A magnetic gripper needs a friction pad between its metal front and the steel sheet. The magnet presses the sheet on with 135 N or somewhat more, and the robot then swings it about. Sheets are often oily; temperature runs from -10 to +70 °C.

Datum: the pad's seat, the flat front of a 50 mm square housing, z towards the sheet. A round metal nose, 30 mm across, stands through the middle and ends at z 8.5. It has a barb 31.2 mm across from z 3 to 3.3, sloping back to 30 mm at z 4.3. The sheet must lie at z 9: further costs pull, nearer risks metal contact. Nothing else surrounds the pad, but the gripper may not exceed 55 mm across.

Users should be able to change it by hand, without glue or screws. Quantity: 1,500 a year plus spares.

Oil and friction point to nitrile rubber, compression moulded in one piece. The pad is 50 mm across, as wide as the housing.

Its bore is moulded at 29.2 mm, so the 30 mm nose stretches it by 0.8 mm and it stays tight. A groove inside matches the barb; the 3 mm bead below it snaps behind and can be pulled off again. Round the face the bore opens to 30.6 mm for the top 1 mm.

The tread is 0.5 mm high, which puts the sheet at z 9. It has 20 sectors, each an outer and an inner block parted by a curved groove, and 1.6 mm grooves between sectors give oil somewhere to go.

A ring hollow in the underside, 2.6 mm wide and 5 mm deep, leaves walls of 3.7 mm (3.1 mm at the barb's groove) and 4.1 mm beside it and 3.5 mm above, so the rubber cures evenly.

The model, in build123d:

```python
"""Pad. Treaded friction ring. Origin: middle of its underside."""

import math
from build123d import *

PAD_H = 9
PAD_D = 50
PAD_HEEL_R = 0.5
PAD_MOUTH_D, PAD_MOUTH_DEPTH = 30.6, 1  # leaves a narrow seam round the face
PAD_GRIP = 0.8  # drawn at its free size; the nose stretches it by this on diameter
PAD_CORE_R, PAD_CORE_W, PAD_CORE_H = 19.6, 2.6, 5  # ring hollow in the underside, for even walls
TREAD_H = 0.5
SECTORS = 20
TREAD_GROOVE = 1.6
OUTER_BLOCK = (20.2, 24.5)  # radii of its nose and its back
INNER_BLOCK = (16, 18.7)  # radii of its nose and its hollow back
OUTER_NOSE_R, INNER_NOSE_R, INNER_BACK_R = 3.2, 2.4, 3.2
BLOCK_CORNER_R = 0.3
FACE_D = 30
BEAD_H, BARB_H, BARB_LAND, BARB_RAMP = 3, 0.6, 0.3, 1  # the pad's bead snaps behind the barb


class Turned(BasePartObject):
    """A half section (radius, z) revolved about Z."""

    def __init__(self, *points, mode=Mode.ADD):
        with BuildPart() as turned:
            with BuildSketch(Plane.XZ):
                Polygon(*points, align=None)
            revolve(axis=Axis.Z)
        super().__init__(turned.part, mode=mode)


def tread_sector():
    """The two blocks of one sector, which lies along +x."""
    half_angle = math.pi / SECTORS
    apex = TREAD_GROOVE / 2 / math.sin(half_angle)
    spread = (PAD_D / 2 - apex) * math.tan(half_angle)
    with BuildSketch() as sector:
        with Locations((INNER_BLOCK[0], 0)):
            SlotOverall(PAD_D, 2 * INNER_NOSE_R, align=(Align.MIN, Align.CENTER))
        with Locations((INNER_BLOCK[1], 0)):
            SlotOverall(PAD_D, 2 * INNER_BACK_R, align=(Align.MIN, Align.CENTER), mode=Mode.SUBTRACT)
        with Locations((OUTER_BLOCK[0], 0)):
            SlotOverall(PAD_D, 2 * OUTER_NOSE_R, align=(Align.MIN, Align.CENTER))
        Polygon((apex, 0), (PAD_D / 2, -spread), (PAD_D / 2, spread), align=None, mode=Mode.INTERSECT)
        Circle(OUTER_BLOCK[1], mode=Mode.INTERSECT)
        fillet([v for v in sector.vertices() if abs(v.Y) > BLOCK_CORNER_R], BLOCK_CORNER_R)
    return sector.sketch


def barb(neck_r, z):
    """Half section of the barb, for a pad whose underside is at z."""
    crest_r = neck_r + BARB_H
    return [(neck_r, z + BEAD_H), (crest_r, z + BEAD_H), (crest_r, z + BEAD_H + BARB_LAND),
            (neck_r, z + BEAD_H + BARB_LAND + BARB_RAMP)]


bore_r, base_h = (FACE_D - PAD_GRIP) / 2, PAD_H - TREAD_H
sector = tread_sector()
with BuildPart() as pad:
    Turned((bore_r, 0), (PAD_D / 2, 0), (PAD_D / 2, base_h), (bore_r, base_h), *barb(bore_r, 0)[::-1])
    fillet(pad.edges().filter_by(GeomType.CIRCLE).group_by(Axis.Z)[0], PAD_HEEL_R)
    with Locations((0, 0, base_h)):
        Hole(PAD_MOUTH_D / 2, PAD_MOUTH_DEPTH)
    with BuildSketch(Plane.XZ), Locations((PAD_CORE_R, 0)):
        SlotOverall(2 * PAD_CORE_H, PAD_CORE_W, rotation=90)
    revolve(axis=Axis.Z, mode=Mode.SUBTRACT)
    with BuildSketch(Plane.XY.offset(base_h)):
        with PolarLocations(0, SECTORS, start_angle=180 / SECTORS):
            add(sector)
    extrude(amount=TREAD_H)

result = pad.part
```
